- Core of the passive ring finger in a prosthetic hand. It swings with the driven fingers but must give way to whatever they hold.
- Datum: the knuckle axis; x toward the elbow, z out of the back of the hand, hand half open, in mm.
- Root: a carrier of 8 mm diameter on that axis, with a 1.85 mm cross hole through its centre. The hole points forward and 15° up. The wire is glued into it.
- The finger lies in a plane 7.5 mm from that hole, toward the middle finger.
- The soft finger's middle runs through (−31, 0), (−48, −12) and (−55, −20).
- A rubber pad of 1.7 mm bore, 16 mm long, goes on the end.
- About 5 N near the tip when pushed back 20°. It must recover from 50°.
- 200 a year.

A hinge with a separate spring would need more pieces in a narrow knuckle. One wire can be root, spring and finger together.

The wire is 1.8 mm stainless spring steel, bent on a coiling machine. It fits the 1.85 mm hole and grips the pad. In front of the carrier it winds just over four turns at 4.5 mm mean radius. With a pitch of 1.85 mm these also carry it the 7.5 mm across to the finger's plane.

Stiffness is 190,000 × 1.8⁴ / (10.8 × 9 × 4.06) = 5,050 N mm a turn, or 14 N mm a degree. At 20° that gives 280 N mm, or 5 to 6 N at the tip, 48 mm from the coil. At 50° the wire sees 700 / 0.573 = 1,220 MPa before the coil's curvature is counted, and 1.175 times as much, 1,430 MPa, on the inside of the coil. Pushing the finger back unwinds the coil, which adds to the tension that coiling leaves there. So the wire must be drawn hard, and tempered after coiling. Such wire breaks at about 1,800 MPa, which leaves little in hand: push a first one back 50° before the rest are coiled.

The leg runs 21 mm straight, bends 43° at 10 mm radius and ends with 24 mm straight, along the soft finger's middle.

CAD program (CadQuery, mm):

```python
"""Ring finger wire. The origin is on the knuckle axis, in the finger's plane.
x points toward the elbow, y out of the back of the hand (the brief's z), and z toward the thumb."""

import math
import cadquery as cq

CARRIER_D = 8
WIRE_D = 1.8
WIRE_ROOT = 9
WIRE_ROOT_ANGLE = 165
COIL_R = 4.5
COILS = 4
COIL_PITCH = 1.85
WIRE_BEND_R = 10
WIRES = {"ring": (16, -1, 185, 21, 43, 24), "little": (34, 1, 196, 7, 26, 22)}  # place across the hand (not used here), the way the coil runs, the leg's heading, straight, bend angle, straight


def polar(radius, angle, centre=(0, 0)):
    return centre[0] + radius * math.cos(math.radians(angle)), centre[1] + radius * math.sin(math.radians(angle))


def coil_turns(name):
    return COILS + (WIRES[name][2] - WIRE_ROOT_ANGLE) / 360


def coil_rise(name):
    """From a finger wire's root to its leg: positive toward the little finger, negative toward the thumb."""
    return WIRES[name][1] * COIL_PITCH * coil_turns(name)


WIRE_START, COIL_START = polar(-CARRIER_D / 2, WIRE_ROOT_ANGLE), polar(WIRE_ROOT, WIRE_ROOT_ANGLE)
COIL_CENTRE = polar(COIL_R, WIRE_ROOT_ANGLE + 90, COIL_START)


def wire_line(name):
    """The finger's leg, from the coil on."""
    *_, leg, first, angle, second = WIRES[name]
    root = polar(COIL_R, leg - 90, COIL_CENTRE)
    knuckle = polar(first, leg, root)
    bend_centre = polar(WIRE_BEND_R, leg + 90, knuckle)
    bend_middle = polar(WIRE_BEND_R, leg - 90 + angle / 2, bend_centre)
    bend_end = polar(WIRE_BEND_R, leg - 90 + angle, bend_centre)
    return (
        cq.Workplane("XY")
        .moveTo(*root)
        .lineTo(*knuckle)
        .threePointArc(bend_middle, bend_end)
        .lineTo(*polar(second, leg + angle, bend_end))
        .wire()
        .val()
    )


name = "ring"

rise = coil_rise(name)
coil_angle = (WIRES[name][2] if rise > 0 else WIRE_ROOT_ANGLE) - 90
coil = cq.Wire.makeHelix(COIL_PITCH, abs(rise), COIL_R, lefthand=rise > 0).moved(
    cq.Location(cq.Vector(*COIL_CENTRE, min(rise, 0)), cq.Vector(0, 0, 1), coil_angle)
)
root_line = cq.Edge.makeLine(cq.Vector(*WIRE_START, rise), cq.Vector(*COIL_START, rise))
path = cq.Wire.assembleEdges([root_line, *coil.Edges(), *wire_line(name).Edges()])

section = cq.Plane(origin=(*WIRE_START, rise), xDir=(0, 0, 1), normal=(*polar(1, WIRE_ROOT_ANGLE), 0))
wire = cq.Workplane(section).circle(WIRE_D / 2).sweep(path, transition="transformed")

result = wire
```
